Inside a high-voltage vacuum feedthrough, a grounded tube must join an alumina insulator to a stainless body, leak-tight, through bakes at 450 °C. Take the end of the body's cuff as datum: the cuff is 10.8 mm outside and 9.8 mm inside, that bore runs 13.5 mm deep, and a 7.9 mm bore that should centre the tube follows to 14.95. The insulator's collar is 7.0 mm across and has its shoulder, with a 0.1 mm chamfer, at 14.25; a 4.5 mm nose goes on from there. A live cap, 5.0 mm across, sits on the axis from 0.75 to 3.35, at 5 kV; keep 1.8 mm from it, and keep the tube off the ceramic within 9 mm of it. Nothing may stand more than 0.5 mm out of the cuff. Air presses from outside at 1 bar, and the insulator is pushed towards the datum with 31 N in all. We need 2,000 a year.

Alumina grows 7 ppm/K and stainless 17, so the tube has to match the ceramic and give way at the steel. Kovar, at 5 to 6, does the first; a 0.35 mm wall does the second. Air pressure hardly loads it: 0.1 x 4.9/0.35 = 1.4 MPa of hoop stress.

The rim, 10.8 mm across, lies on the cuff's end so that the two thin edges can be welded. The 9.75 mm skirt keeps (9.05 - 5.0)/2 = 2.0 mm from the live cap. It narrows to a 7.8 mm neck only 9.5 mm beyond the cap, and the cone holds a ring of braze filler.

The neck laps the collar by 1.4 mm, 1.3 clear of the chamfer, so the braze sees 31/(π x 7 x 1.3) = 1.1 MPa. A 0.4 mm floor sets the insulator's height. The tube is turned complete in one chucking, which needs no press tool at 2,000 a year.

The part in build123d (millimetres):

```python
"""Sleeve. Z = 0 is the rim's free face, 0.35 mm outside the cuff's end; +Z runs into the cuff."""

from math import radians, tan
from build123d import *

HOLLOW_D = 9.8
LIP_PLAY = 0.05
CUFF_WALL = 0.5
SEAL_WALL, SEAL_LAP, SEAL_FLOOR = 0.35, 1.4, 0.4
CERAMIC_PLAY = 0.1
SLEEVE_L, SLEEVE_MOUTH_D, SLEEVE_CONE = 15, 6.4, 30
COLLAR_D = 7
CUFF_D = HOLLOW_D + 2 * CUFF_WALL
SKIRT_D = HOLLOW_D - LIP_PLAY
SKIRT_BORE_D = SKIRT_D - 2 * SEAL_WALL
NECK_BORE_D = COLLAR_D + CERAMIC_PLAY
NECK_D = NECK_BORE_D + 2 * SEAL_WALL
COLLAR_SEAT = SLEEVE_L - SEAL_FLOOR
NECK_START = COLLAR_SEAT - SEAL_LAP
SKIRT_L = NECK_START - (SKIRT_D - NECK_D) / 2 / tan(radians(SLEEVE_CONE))

with BuildPart() as sleeve:  # weld rim, skirt, cone and neck; the collar sits on the neck's floor
    with BuildSketch(Plane.XZ):
        Polygon((SKIRT_BORE_D / 2, 0), (CUFF_D / 2, 0), (CUFF_D / 2, SEAL_WALL), (SKIRT_D / 2, SEAL_WALL), (SKIRT_D / 2, SKIRT_L),
                (NECK_D / 2, NECK_START), (NECK_D / 2, SLEEVE_L), (SLEEVE_MOUTH_D / 2, SLEEVE_L), (SLEEVE_MOUTH_D / 2, COLLAR_SEAT),
                (NECK_BORE_D / 2, COLLAR_SEAT), (NECK_BORE_D / 2, NECK_START), (SKIRT_BORE_D / 2, SKIRT_L), align=None)
    revolve(axis=Axis.Z)

result = sleeve.part
```
